- Leads liquid that runs down a shaker's table post away from the hole where the post enters the housing.
- Datum: the post's axis at the platform's underside; depths count downward.
- Post: steel hexagon, 7 mm across flats, fixed inside the housing and standing up through the chimney. The cap goes on from above, then the platform is screwed down onto the post's end.
- Post and cap run round a 3 mm circle, with up to 37 m/s².
- Fixed below, centred on that circle: a chimney, Ø22 outside and Ø18 inside, its top at depth 4.5. Round it a flange, Ø36, its upper face at depth 8.3 to 9.
- Nothing may touch the fixed parts.
- Water, buffer and 70% ethanol; taken off for cleaning now and then.
- 6,000 a year.

The cap is a small umbrella that overlaps the chimney without touching it. Its skirt ends at depth 6, which is 1.5 mm below the chimney's top, and is 31 mm wide inside. With the orbit counted, 3 mm remain to the chimney at the side, and about 1.9 mm above it. The skirt's edge stays 2.5 mm over the flange.

NBR holds it without a fastener. The hexagonal hole is 6.7 mm across flats, 0.3 less than the post, and grips over 5 mm of length, so the cap also seals against the post. It weighs only a few grams, so its inertia is about 0.1 N.

The top falls 1.5 mm from hub to rim, so that liquid runs off outward. The hub, 11 mm across, dips 0.5 mm into the chimney's mouth and keeps 2 mm from its bore. Walls are 1.5 mm, and the shape opens downward, so a two-part mould does it.

The part in OpenSCAD (millimetres):

```openscad
// Drip cap. Grips a post under the platform and orbits over the fixed chimney: what runs down the post is led off outside it.
// z = 0 is the skirt's edge, at depth 6, and z points up: the platform's underside is at z = CAP_H.

$fn = 96;

POST_AF = 7;
CAP_D = 34;
CAP_H = 6;
CAP_WALL = 1.5;
CAP_HUB = 11;
CAP_FALL = 1.5;
CAP_GRIP = 0.3;

rim = CAP_D / 2;
hub = CAP_HUB / 2;
eave = CAP_H - CAP_FALL;
eps = 0.01;

module hexagon(af) {
    circle(d = af / cos(30), $fn = 6);
}

module cap() {
    difference() {
        rotate_extrude()
            polygon([
                [0, 1], [hub, 1], [hub, CAP_H - CAP_WALL], [rim - CAP_WALL, eave - CAP_WALL], [rim - CAP_WALL, 0], [rim, 0],
                [rim, eave], [hub, CAP_H], [0, CAP_H]
            ]);
        linear_extrude(CAP_H + eps)
            hexagon(POST_AF - CAP_GRIP);
    }
}

cap();
```
